This part closes the refrigerant end of a brazed plate heat exchanger and carries its two refrigerant nozzles, whose 18 mm spigots stand at (125, -25) and (-125, 25) from the middle. The first plate of the stack, 306 × 106 mm with corners of 24 mm, lies flat on it; water at 0.5 MPa fills hollows of 37 mm diameter under that plate at (125, 25) and (-125, -25), refrigerant reaches 2.6 MPa at the nozzles, and 19 V-shaped ribs leave closed dry hollows whose tips lie on the long centre line, every 10 mm from -75 to 105. Round the ports, 37 dimples tie that plate to the next, and each leaves a closed dry hollow of 8 mm diameter on this part, at (-147, 21), (-146, 5), (-146, 30), (-145, -13), (-138, -44), (-138, 43), (-137, 8), (-130, 47), (-128, 3), (-120, 46), (-118, 4), (-113, -4), (-108, -41), (-108, 39), (-106, 16), (-105, 30), (-101, -26), (100, 33), (101, 24), (104, -33), (104, -18), (109, -11), (110, 7), (112, 45), (113, -46), (121, -4), (122, -46), (130, -3), (131, -47), (138, -8), (138, 1), (143, -38), (144, 38), (145, 13), (146, -21), (146, -4) and (147, -30). All joints are made at once in a copper-brazing furnace at about 1,100 °C, for 2,000 exchangers a year.

The thin plates need a stiff end that brazes as they do. I laser-cut it from flat 3 mm 316 sheet, to the outline of the first plate, and deburr it so that the plate lies close.

The water hollows load it most simply: as a clamped disc, each gives 0.75 × 0.5 × 18.5² / 3² = 14 MPa. The refrigerant loads it harder: round each nozzle the nearest dimples stand about 22 mm out, and a disc clamped there bears 0.75 × 2.6 × 22² / 3² = 105 MPa. Up to twelve 3 mm vents stand on the rim of that disc and take 36 mm of its 138 mm, which raises this to 105 × 138 / 102 = 142 MPa, still under the 200 MPa at which soft 316 yields. The thickness also gives the nozzles' joints their depth. Refrigerant pushes on a spigot with 2.6 × π/4 × 18² = 660 N, and some 2.5 mm of braze round it, 141 mm², bears 4.7 MPa. The two holes are 18.1 mm, which leaves the filler 0.05 mm all round. There are no holes at the water ports, because both water ports end here.

Fifty-six 3 mm holes, one at the tip of each of the 19 ribs and one at the middle of each of the 37 dimples, vent the hollows under them. Gas shut in there would rise to 1,373 / 293 = 4.7 times its pressure in the furnace and could blow through the liquid copper.

Vents at the ribs alone would leave the 37 hollows under the dimples shut. The nearest of these hollows lie only 0.5 mm from a water hollow, so the water side of each exchanger must be leak-tested after brazing.

The model, in OpenSCAD:

```openscad
// Gas cover.

$fn = 96;
eps = 0.01;

EVAPORATOR = [306, 106, 24];  // long, wide, corner
PORT_SPAN = [250, 50];
COVER_T = 3;
CHEVRONS = 19;
CHEVRON_PITCH = 10;
CHEVRON_APEX = 15;
DIMPLES = [  // they tie the first plate to the next round the ports
    [-147, 21], [-146, 5], [-146, 30], [-145, -13], [-138, -44], [-138, 43], [-137, 8], [-130, 47], [-128, 3],
    [-120, 46], [-118, 4], [-113, -4], [-108, -41], [-108, 39], [-106, 16], [-105, 30], [-101, -26],
    [100, 33], [101, 24], [104, -33], [104, -18], [109, -11], [110, 7], [112, 45], [113, -46], [121, -4], [122, -46],
    [130, -3], [131, -47], [138, -8], [138, 1], [143, -38], [144, 38], [145, 13], [146, -21], [146, -4], [147, -30]];
BRAZE_GAP = 0.1;

GAS_PORTS = [for (side = [1, -1]) [side * PORT_SPAN[0] / 2, -side * PORT_SPAN[1] / 2]];

function row(count, pitch) = [for (k = [0 : count - 1]) (k - (count - 1) / 2) * pitch];

// A cylinder at each place, between two values along its axis.
module rounds(places, d, span) {
    for (p = places)
        translate([p[0], p[1], span[0]])
            cylinder(d = d, h = span[1] - span[0]);
}

// A rounded rectangle, from the first value along its axis to the second.
module pad(size, radius, span) {
    translate([0, 0, span[0]])
        linear_extrude(height = span[1] - span[0])
            offset(r = radius)
                square([size[0] - 2 * radius, size[1] - 2 * radius], center = true);
}

difference() {
    pad([EVAPORATOR[0], EVAPORATOR[1]], EVAPORATOR[2], [0, COVER_T]);
    rounds(GAS_PORTS, 18 + BRAZE_GAP, [-eps, COVER_T + eps]);
    // vents the dry hollows under the first plate's ribs and dimples
    rounds([for (u = row(CHEVRONS, CHEVRON_PITCH)) [u + CHEVRON_APEX, 0]], 3, [-eps, COVER_T + eps]);
    rounds(DIMPLES, 3, [-eps, COVER_T + eps]);
}
```
